- A blue trim piece on the front of each knee of a white toy robot. It is decoration and carries no load, but a child's fingernail must not lift it.
- Datum: a 2.5 mm hole in the leg's front, on the seam between the leg's two halves.
- The leg's surface there bulges. It has a radius of about 17 mm round the leg and is bowed by about 70 mm up and down.
- The raised shield that it sits on is up to 26 mm wide. It runs from 11 mm below the hole to 9 mm above it, narrowing toward the bottom.
- The leg's seam should seem to run on across the trim.
- It is fitted by hand after the leg is screwed together, and must go on straight without a jig.
- 200,000 a year.

A second colour on a white leg is cheapest as a separate piece, so this is a small plate injection moulded in blue ABS.

It is 1.1 mm thick throughout, and its back follows the bulge of the leg, so it lies flat all over for cement. It is 18.6 mm wide and about 13 mm tall with rounded corners, which keeps it inside the shield with a white border round it.

One 2.4 mm peg on the back enters the hole and reaches about 2.4 mm in. The peg sets the position. The back is curved far more tightly round the leg than along it, which helps the assembler set it straight. The cement holds the edges down.

A groove 0.5 mm wide and 0.15 mm deep down the middle carries on the line of the leg's seam. The peg's root ends inside the plate, at least 0.1 mm under the groove's floor. A root 0.2 mm longer would come up through the floor and leave the groove as little as 0.07 mm deep over the peg's 2.4 mm. The mould parts along the curved back, and the gate is at the top edge.

The part in FreeCAD (millimetres):

```python
"""Knee cap.

The origin is on the floor under the leg, in the plane of its seam; z is up and the front is toward -y. The axis of the leg's hole is at x = 0, z = 73.5.
"""

import math
import FreeCAD as App
import Part
from FreeCAD import Vector


def both_sides(half):
    """A closed outline from its right half; corners are (u, v) or (u, v, radius)."""
    return [*half, *((-u, *rest) for u, *rest in reversed(half) if u)]


TRIM_T, SEAM_PEG_D = 1.1, 2.4  # blue trim pieces
TRIM_SEAM_W, TRIM_SEAM_DEPTH = 0.5, 0.15  # the leg's seam runs on over the knee cap
KNEE_BULGE, KNEE_BULGE_Y = [(56, 0), (56, 15.8), (73, 18, 70), (86, 15.8), (86, 0)], -3  # height, radius
KNEE_CAP, KNEE_PEG_Z = both_sides([(0, 66.3, 22), (9.3, 68.3, 6), (9.3, 79.8, 5.5)]), 73.5


def outline(corners, grow=0.0):
    """A face in the XZ plane from convex, counterclockwise corners (x, z) or (x, z, radius), grown outward. A radius that has no room shrinks to fit."""
    given, count = [Vector(c[0], 0, c[1]) for c in corners], len(corners)
    ways = [((p - given[k - 1]).normalize(), (given[(k + 1) % count] - p).normalize()) for k, p in enumerate(given)]
    points = [p + Vector(a.z + b.z, 0, -a.x - b.x) * (grow / (1 + a.dot(b))) for p, (a, b) in zip(given, ways)]
    halves = [math.acos(max(-1, min(a.dot(b), 1))) / 2 for a, b in ways]
    wants = [(c[2] + grow) * math.tan(half) if len(c) > 2 else 0 for c, half in zip(corners, halves)]
    shares = [0.94 * (points[k] - points[k - 1]).Length / (wants[k] + wants[k - 1] + 1e-9) for k in range(count)]
    stops, edges = [], []
    for k, (p, (a, b), half) in enumerate(zip(points, ways, halves)):
        leg = wants[k] * min(1, shares[k], shares[(k + 1) % count])
        middle = p + (b - a).normalize() * (leg * math.tan(half / 2)) if leg else None
        stops.append((p - a * leg, p + b * leg, middle))
    for (start, end, middle), (following, _, _) in zip(stops, stops[1:] + stops[:1]):
        if middle is not None:
            edges.append(Part.Arc(start, middle, end).toShape())
        edges.append(Part.LineSegment(end, following).toShape())
    return Part.Face(Part.Wire(edges))


def knee_bulge(inset):
    """The bulge of the knee, revolved about its upright axis."""
    whole = both_sides([(r, z, *corner) for z, r, *corner in KNEE_BULGE])
    half = outline(whole, -inset).common(Part.makeBox(300, 2, 300, Vector(0, -1, 0))).Faces[0]
    return half.revolve(Vector(0, 0, 0), Vector(0, 0, 1), 360).translated(Vector(0, KNEE_BULGE_Y, 0))


cap = outline(KNEE_CAP).translated(Vector(0, -9, 0)).extrude(Vector(0, -21, 0))
cap = knee_bulge(-TRIM_T).common(cap)
cap = cap.cut(knee_bulge(0))

groove = Part.makeBox(TRIM_SEAM_W, 21, 25, Vector(-TRIM_SEAM_W / 2, -30, 60))
cap = cap.cut(groove.cut(knee_bulge(TRIM_SEAM_DEPTH - TRIM_T)))

# its root ends under the groove's floor
peg = Part.makeCylinder(SEAM_PEG_D / 2, 21 - 17.8, Vector(0, -17.8, KNEE_PEG_Z), Vector(0, -1, 0))

result = cap.fuse(peg).removeSplitter()
Part.show(result)
```
